A 76.2 mm ground ram carries a robot arm up and down, and this upright housing on the cart's deck must guide it against a tilting moment of 405 N m. Heights are from the deck's top: the deck, 4.76 mm thick, has an 80.2 mm opening on the ram's axis and six 7.5 mm screw holes on a 98.4 mm circle round it; a 12.7 mm guide plate with a 108.1 mm bore surrounds the housing from 241.7 to 254.4 and can take side force; the ram's lower end rises to 200.4 at the top of travel; and a ring buffer, 75.4 mm inside and 104 mm outside, must land on the housing at 366.4 at the bottom of travel. The guiding is done by two sleeve bushes, 92.075 mm outside and 38.1 mm long, an M8 x 1 proximity switch has to see the ram at 192.4, and we build 200 a year for dusty workshops.

Bush load falls as the bushes move apart, so they take all the height that two felt rings, each 6 mm high, leave them. The bore for bushes and rings runs from 202.4 mm, just above the ram's highest end position, to the top, 366.4 mm. The lower bush starts at 208.4 mm, and the upper one ends at 360.4 mm. Their centres are 114 mm apart, and each carries 405 / 0.114 = 3.6 kN.

The housing is 6061 tube, 114.3 × 88.9 mm, with its outside turned to 107.95 mm, true to the bore. Tube drawn to 107.95 mm can come 0.2 mm over size, and would then not enter the guide plate. Both bushes are bonded into one 92.125 mm bore, cut in one chucking so that they line up, and the lower one is held by its bond alone, 6 mm above the step to the tube's own bore. That bore clears the ram by 6.35 mm.

The outside passes the guide plate with 0.15 mm to spare. Bending is greatest at the lower bush. Even if all 405 N m acted there, the stress would be 7 MPa. Six M6 threads, 14 mm deep, enter the 9.5 mm wall from below. The switch's thread goes through the wall under the lower bush.

The felt rings, 76 × 92 mm, wipe the ram and keep dust out of the bushes. Without them the bushes could stand 126 mm apart and carry only 3.2 kN, but the upper one would lie open at the top, and the ram would bring grit up through the deck's opening to the lower one. One ring is glued into the bore above the upper bush, and the buffer lands on the rim round it, 5.4 mm wide. The other is glued to the underside of the lower bush, between it and the step. The step is only 1.6 mm wide, and the ram could drag a loose ring off it.

CAD program (build123d, mm):

```python
"""Ram housing. Both bushes sit in one bore. It hands the moment on as two level forces, to the guide plate and the deck. It is bonded into the guide plate
once both are screwed down, so that the welded frame's errors don't strain it."""

import math
from collections import namedtuple
from build123d import *

Z = Vector(0, 0, 1)
PITCH = {3: 0.5, 4: 0.7, 5: 0.8, 6: 1, 8: 1.25, 10: 1.5, 12: 1.75}
STOUT = 4.76
SLAB = 12.7
RAIL = 38.1
CASTOR_H = 174
RAIL_Z = CASTOR_H + SLAB
DECK = RAIL_Z + RAIL + STOUT
LIFT_UP = 18
SWITCH_TRIP = 8
SCREW_AT = (1092, 0)
RAM_AT = (SCREW_AT[0], 135)
RAM_Z0 = 412
HOUSING_D = 107.95
HOUSING_BORE = 88.9
HOUSING_TOP = 596
RAM_BUSH_D = 92.075
LOWER_FELT_Z = RAM_Z0 + LIFT_UP + 2  # the felt ring under the lower bush lies here, on the step
Bore = namedtuple("Bore", "at along d depth thread sink fit", defaults=(0, 0, ""))  # thread: tapped length; fit: "flat" bottom, "ream" through, blind for a "dowel", or "fine" pitch


def sin(degrees):
    return math.sin(math.radians(degrees))


def cos(degrees):
    return math.cos(math.radians(degrees))


def polar(r, angle, z=0):
    return Vector(r * cos(angle), r * sin(angle), z)


def circle_of(count, d, z=0, start=0):
    return [polar(d / 2, start + k * 360 / count, z) for k in range(count)]


def facing(at, way):
    return Location(Plane(origin=Vector(at), z_dir=way))


def tapped(points, along, m, thread, through=False, fit=""):
    return [Bore(Vector(p), along, m, thread if through else thread + 3 * PITCH[m], thread, 0, fit) for p in points]


def moved(bores, place):
    return [b._replace(at=(place * Pos(b.at)).position, along=(place * Pos(b.along)).position - place.position) for b in bores]


def cut_holes(bores):
    """Cuts the holes into the part that is being built. A thread stands at its major diameter."""
    tools = []
    for b in bores:
        mouth = Plane(origin=b.at, z_dir=b.along)
        rim = [(b.sink / 2, 0), (b.d / 2, (b.sink - b.d) / 2)] if b.sink else [(b.d / 2, 0)]
        core = (b.d - PITCH.get(b.d, 0)) / 2
        floor = [(b.d / 2, b.thread), (core, b.thread), (core, b.depth)] if 0 < b.thread < b.depth else [(b.d / 2, b.depth)]
        outline = Wire.make_polygon([(r, 0, z) for r, z in [(0, 0), *rim, *floor, (0, b.depth + 0.3 * b.d * (b.fit == "dowel"))]])
        tools.append(mouth * Solid.revolve(Face(outline), 360, Axis.Z))
    add(tools, mode=Mode.SUBTRACT)


def outline(*points, radius=0):
    with BuildSketch() as sketch:
        Polygon(*points, align=None)
        if radius:
            fillet(sketch.vertices(), radius)
    return sketch.sketch


def turn(profile, place=Location(), mode=Mode.ADD):
    """Revolves (radius, z) points about the z of place."""
    revolve(place * (Plane.XZ * outline(*profile)), Axis(place), mode=mode)


def broken(profile):
    """A profile whose (radius, z, chamfer) corners are replaced by their chamfers."""
    out = []
    for k, p in enumerate(profile):
        for q in (profile[k - 1], profile[(k + 1) % len(profile)]) if len(p) > 2 else ():
            f = p[2] / math.dist(p[:2], q[:2])
            out.append((p[0] + (q[0] - p[0]) * f, p[1] + (q[1] - p[1]) * f))
        out += [p] * (len(p) == 2)
    return out


HOUSING_SCREWS = [Vector(*RAM_AT) + p for p in circle_of(6, (HOUSING_D + HOUSING_BORE) / 2)]
TOP_SWITCH = facing((*RAM_AT, RAM_Z0 + LIFT_UP - SWITCH_TRIP), polar(1, -120))


def ram_housing_profile():
    top, floor, seat = HOUSING_TOP - DECK, LOWER_FELT_Z - DECK, RAM_BUSH_D / 2 + 0.025
    return broken([(HOUSING_BORE / 2, 0), (HOUSING_D / 2, 0, 0.4), (HOUSING_D / 2, top, 1), (seat, top, 0.5), (seat, floor), (HOUSING_BORE / 2, floor)])


def ram_housing_holes():
    switch = tapped([(0, 0, HOUSING_D / 2)], -Z, 8, (HOUSING_D - HOUSING_BORE) / 2 + 0.3, through=True, fit="fine")
    return tapped([p - Vector(*RAM_AT) for p in HOUSING_SCREWS], Z, 6, 14) + moved(switch, Pos(*RAM_AT, DECK).inverse() * TOP_SWITCH)


profile = ram_housing_profile()
holes = ram_housing_holes()

with BuildPart() as part:
    turn(profile)
    if holes:
        cut_holes(holes)

result = part.part
```
